In the centre of a 125 A plug for building sites, a pilot contact connects a control core of 1 to 2.5 mm² to the socket's 6 mm sleeve, and must end at least 25 mm short of the power pins, which stand 69 mm out of the contact face. Behind that face lie a 3 mm plate with a 6.3 mm hole, a pocket 10.5 mm across with a flat 4.4 mm from the axis, and from 17 mm a cover with an 8.4 mm bore, whose tower ends at 63 mm and is open on the flat's side from 53.1 mm, where an electrician tightens an M3 screw on the core. Plugging pushes the contact back with at most a power pin's 80 N; it works in damp air at -25 to +40 °C, and each of 20,000 plugs a year takes one.

Current does not size this pin: at 6 mm across it has 28 mm² of metal, over ten times the largest core. It is turned from 10 mm free-cutting brass bar, which machines quickly, and nickel plated against corrosion.

The tip stands 29 mm out of the contact face, 40 mm less than the power pins. A 10 mm collar, 13.7 mm long, sits between plate and cover with 0.3 mm of play. Under 80 N its back presses on the rim of the cover's bore at about 11 MPa (80 N / 7.1 mm²). A flat on the collar keeps the screw facing the opening.

The 8 mm stem carries the terminal back to that opening. The 3.5 mm core bore lies 1 mm off centre, which gives the M3 thread 3.25 mm of wall instead of 2.25 mm. Run right down, the screw leaves about 1 mm² beneath it, so its grip on the thinnest core is to be tested.

The part in FreeCAD (millimetres):

```python
"""Pilot pin. z = 0 is the collar's front shoulder, 3 mm behind the contact face; +z points to the cable, and the screw comes from +x."""

import math

import FreeCAD as App
import Part
from FreeCAD import Vector

PLAY = 0.3  # between mouldings
PILOT_D, PILOT_LENGTH = 6, 29
PILOT_TIP = 2
EDGE = 0.5
ROOT_FILLET = 0.3
PILOT_COLLAR_D, PILOT_FLAT, PILOT_STEM_D, PILOT_BACK = 10, 4.2, 8, 58
PILOT_CORE_D, PILOT_CORE_DEPTH, PILOT_CORE_OFFSET, PILOT_CORE_MOUTH = 3.5, 9, 1, 4.1  # bore for 1 to 2.5 mm2
PILOT_CLAMP_Z = 53.5
PILOT_CLAMP_D = 3
PLATE = 3
CARRIER_L = 17
PILOT_COLLAR_L = CARRIER_L - PLATE - PLAY

front, collar, stem = -PILOT_LENGTH - PLATE, PILOT_COLLAR_D / 2, PILOT_STEM_D / 2
radius = PILOT_D / 2
bulge = 1 - math.sqrt(0.5)  # from a rounded corner's tangent lines to mid-arc, per unit radius

# Half section in the XZ plane, with the tip and root radii drawn in
tip = Part.Arc(
    Vector(radius - PILOT_TIP, 0, front),
    Vector(radius - PILOT_TIP * bulge, 0, front + PILOT_TIP * bulge),
    Vector(radius, 0, front + PILOT_TIP),
).toShape()
shank = Part.makeLine(Vector(radius, 0, front + PILOT_TIP), Vector(radius, 0, -ROOT_FILLET))
root = Part.Arc(
    Vector(radius, 0, -ROOT_FILLET),
    Vector(radius + ROOT_FILLET * bulge, 0, -ROOT_FILLET * bulge),
    Vector(radius + ROOT_FILLET, 0, 0),
).toShape()
rest = Part.makePolygon([Vector(x, 0, z) for x, z in (
    (radius + ROOT_FILLET, 0), (collar - EDGE, 0), (collar, EDGE),
    (collar, PILOT_COLLAR_L - EDGE), (collar - EDGE, PILOT_COLLAR_L), (stem, PILOT_COLLAR_L),
    (stem, PILOT_BACK - EDGE), (stem - EDGE, PILOT_BACK), (0, PILOT_BACK),
    (0, front), (radius - PILOT_TIP, front),
)])
profile = Part.Face(Part.Wire([tip, shank, root] + rest.Edges))
pin = profile.revolve(Vector(0, 0, 0), Vector(0, 0, 1), 360)

# Flat on the collar
pin = pin.cut(Part.makeBox(collar, PILOT_COLLAR_D, PILOT_COLLAR_L, Vector(PILOT_FLAT, -PILOT_COLLAR_D / 2, 0)))

# Core bore with its 90 degree countersink
mouth = Vector(-PILOT_CORE_OFFSET, 0, PILOT_BACK)
down = Vector(0, 0, -1)
pin = pin.cut(Part.makeCylinder(PILOT_CORE_D / 2, PILOT_CORE_DEPTH, mouth, down))
pin = pin.cut(Part.makeCone(PILOT_CORE_MOUTH / 2, PILOT_CORE_D / 2, (PILOT_CORE_MOUTH - PILOT_CORE_D) / 2, mouth, down))

# Clamp screw hole
pin = pin.cut(Part.makeCylinder(PILOT_CLAMP_D / 2, collar, Vector(0, 0, PILOT_CLAMP_Z), Vector(1, 0, 0)))

result = pin
Part.show(result)
```
